Two greased gears of a servo turn on one fixed pin, which is fitted through the lower gear before the case's cover goes on. Taking the top of the lower bronze insert as zero, that insert has a 2.45 mm bore from -2.0 to 0 and must hold the pin tight; the gears, bored 2.5 mm, fill 0 to 10.7 mm; the cover's insert, bored 2.5 mm, runs from 10.8 to 13.8 mm, and both inserts end on solid metal. At peak torque the upper gear presses on the pin with 641 N between 2.7 and 10.7 mm, in either direction, and the yearly need is 2,000.

Bending decides the material. With the load taken as centred in the 10.8 mm span between the inserts, the moment is 641 / 4 x (10.8 - 4) = 1,090 N mm. On a 2.475 mm pin that gives 1,090 / 1.49 = 730 MPa. I choose 100Cr6, hardened to 60 HRC, which also gives the gears a hard surface to run on.

One diameter serves all three fits. At 2.475 mm the pin is 0.025 mm tight in the lower insert and has 0.025 mm of play in the gears and the cover's insert. It can therefore be ground centreless from end to end, without a step.

The length is 15.7 mm. The pin fills the lower insert and stops 0.1 mm short of the upper one's end, so the cover never sits on it. Both ends have 0.3 mm chamfers, for pressing in below and for finding the cover's insert above.

The part in build123d (millimetres):

```python
"""Middle pin, standing on its lower end at z = 0, which is 2.0 mm below the top of the lower insert.

The heights among the constants are measured from the underside of the case.
"""

from collections import namedtuple
from build123d import *

UPPER_JOINT = 23.4
LEAD_IN = 0.3
PIN_PLAY = 0.025
Gear = namedtuple("Gear", "teeth module shift tip_d face backlash")
FIRST_PINION = Gear(13, 0.3, 0.6, 4.8, 2.7, 0.015)
THIRD_PINION = Gear(11, 0.5, 0.5, 6.9, 8.0, 0.01)
END_PLAY = 0.1
Bush = namedtuple("Bush", "bore outside height")
PIN_D = 2.5
DECK_INSERT = Bush(PIN_D - 2 * PIN_PLAY, 4.5, 2.0)
PIN_INSERT = Bush(PIN_D, 4.5, 3.0)
BUSH_PROUD = 0.1
FIRST_Z = UPPER_JOINT + BUSH_PROUD
THIRD_Z = FIRST_Z + FIRST_PINION.face
TRAIN_TOP = THIRD_Z + THIRD_PINION.face
UPPER_BUSH_Z = TRAIN_TOP + END_PLAY
PIN_Z, PIN_TOP = FIRST_Z - DECK_INSERT.height, UPPER_BUSH_Z + PIN_INSERT.height - END_PLAY
STANDING = (Align.CENTER, Align.CENTER, Align.MIN)
d = PIN_D - PIN_PLAY
length = PIN_TOP - PIN_Z

with BuildPart() as p:
    Cylinder(d / 2, length, align=STANDING)
    chamfer(p.edges().filter_by(GeomType.CIRCLE), LEAD_IN)

result = p.part
```
